The fastest gear in a mini servo's train sits next to the motor and turns at about 2,200 rpm. Using its underside as datum:

- It spins on a 1.2 mm steel pin, above a fixed pad 2.8 mm across at z -0.1.
- The motor's brass pinion has 10 teeth, module 0.2, 20°, shift 0.45, 2.54 mm over tips and 1.58 mm over roots. Centres are 6.9 mm apart; the pinion spans z -0.35 to 0.85. Reduction 59:10.
- It drives an acetal wheel of 41 teeth, module 0.3, 20°, shift -0.45, 7.8 mm away on the same side, z 1.2 to 2.6, at 41:11.
- Another gear rests on its top at z 3.0.
- A fixed post, 3.2 mm across, stands on the acetal wheel's axis. This gear is lowered past it.

The motor stalls at 2 mN·m; expect up to 38 MPa at this gear's tooth roots. The car runs in damp air, and the gear must not bind. Quantity is 200,000 a year.

Loads are small here: 2 mN·m at the motor pinion's 1 mm pitch radius is 2 N on the wheel, and 5.9 times that torque at the upper pinion's 1.65 mm is 7.2 N. Unfilled PA6 is strong enough, with an estimated 38 MPa at the roots against 45 when damp, and it meshes with brass and acetal rather than with its own kind.

Its drawback is swelling. The wheel's tips lie at 6.02 mm radius, and 0.8% of growth adds 0.05 mm. Short wheel teeth leave 0.09 mm to the brass pinion's roots, and the flanks are thinned for 0.055 mm of backlash. Those tips also pass the fixed post by 0.18 mm during assembly.

The wheel is 0.8 mm thick with 59 teeth. The 11-tooth pinion above it reaches z 3.0 and carries the next gear on its end. Under its roots there is 0.78 mm of material round the 1.23 mm bore, more than a tooth's height. Moulding uses three pin gates, in wells 0.2 mm deep in the underside, outside the ring that runs on the pad.

CAD program (CadQuery, mm):

```python
"""First gear."""

from math import acos, cos, pi, radians, sin, tan
import cadquery as cq

LEAD_IN = 0.3
DECK_Z = 17.5
PIP_H = 0.2
STAGES = [(0.2, 10, 59), (0.3, 11, 41), (0.3, 11, 41), (0.6, 9, 20)]
FORMS = [(20, 0.45, 1.35, 0.6), (20, 0.45, 1.35, 0.6), (25, 0.55, 1.4, 0.6), (25, 0.1, 1.1, 0.75)]
BACKLASH = [0.055, 0.05, 0.03, 0.03]  # in mm, for each stage; more in the first two, where this gear swells with damp
TIP_ROOMS = [(0.45, 0.35), (0.25, 0.25), (0.25, 0.25), (0.25, 0.25)]  # in modules
ROOT_ROUND = 0.4  # in modules
FACES = [0.8, 1.4, 2.7, 3.3]  # of the wheels
END_PLAY, PASS_GAP = 0.1, 0.4  # up and down, and between the wheels as drawn
THRUST_H = 0.15
FIRST_Z = DECK_Z + THRUST_H + END_PLAY
SECOND_Z = FIRST_Z + FACES[0] + PASS_GAP
THIRD_Z = SECOND_Z + FACES[1] + PASS_GAP
GATE_RING, GATE_D, GATE_WELL_D, GATE_SINKS = 3.4, 0.6, 1.4, (0.2, 0.3, 0.3)
SLIDE_D = 1.23


def level(z):
    return cq.Workplane("XY", origin=(0, 0, z))


def teeth(plane, stage, pinion, facing):
    """Involute outline of a stage's pinion or wheel. Toward its mate, at the angle facing, a pinion has a tooth and a wheel a gap."""
    module, count = STAGES[stage][0], STAGES[stage][1 if pinion else 2]
    angle, shift, *addenda = FORMS[stage]
    shift, alpha = (shift if pinion else -shift), radians(angle)
    own, mate = addenda if pinion else addenda[::-1]
    base = module * count / 2 * cos(alpha)
    root, tip = module * (count / 2 - mate - TIP_ROOMS[stage][0 if pinion else 1]), module * (count / 2 + own)
    foot, pitch = max(base, root + ROOT_ROUND * module), 2 * pi / count

    def half(r):
        roll = acos(min(base / r, 1))
        return (pi / 2 + 2 * shift * tan(alpha) - BACKLASH[stage] / module / 2) / count + tan(alpha) - alpha - tan(roll) + roll

    def point(r, angle):
        return r * cos(angle), r * sin(angle)

    flank = [foot + (tip - foot) * (k / 4) ** 1.5 for k in range(5)]
    first = radians(facing) + (0 if pinion else pitch / 2)
    outline = plane.moveTo(*point(foot, first - half(foot)))
    for k in range(count):
        mid = first + k * pitch
        outline = (
            outline
            .spline([point(r, mid - half(r)) for r in flank[1:]], includeCurrent=True)
            .threePointArc(point(tip, mid), point(tip, mid + half(tip)))
            .spline([point(r, mid + half(r)) for r in flank[-2::-1]], includeCurrent=True)
            .threePointArc(point(root, mid + pitch / 2), point(foot, mid + pitch - half(foot)))
        )
    return outline.close()


def lead_in(x, y, z, d, size, up):
    """The cone that chamfers a hole's mouth at height z; up is 1 if the mouth looks up, -1 if it looks down."""
    return cq.Workplane(
        obj=cq.Solid.makeCone(d / 2 + size, d / 2 - size / 2, 1.5 * size, cq.Vector(x, y, z), cq.Vector(0, 0, -up))
    )


def gate_wells(stage):
    """The wells under a stage's wheel, each round the stub of a gate."""
    sink = GATE_SINKS[stage]
    well = cq.Solid.makeCone(GATE_WELL_D / 2, GATE_WELL_D / 2 - sink / 2, sink).cut(
        cq.Solid.makeCylinder(GATE_D / 2, PIP_H, cq.Vector(0, 0, sink - PIP_H))
    )
    return cq.Workplane("XY").polarArray(GATE_RING, 0, 360, 3).eachpoint(lambda loc: well.moved(loc))


top = THIRD_Z - FIRST_Z
wheel = teeth(level(0), 0, False, 0).extrude(FACES[0])
pinion = teeth(level(FACES[0]), 1, True, 0).extrude(top - FACES[0])

result = (
    wheel.union(pinion)
    .cut(level(0).circle(SLIDE_D / 2).extrude(top))
    .cut(lead_in(0, 0, 0, SLIDE_D, LEAD_IN, -1))
    .cut(gate_wells(0))
)
```
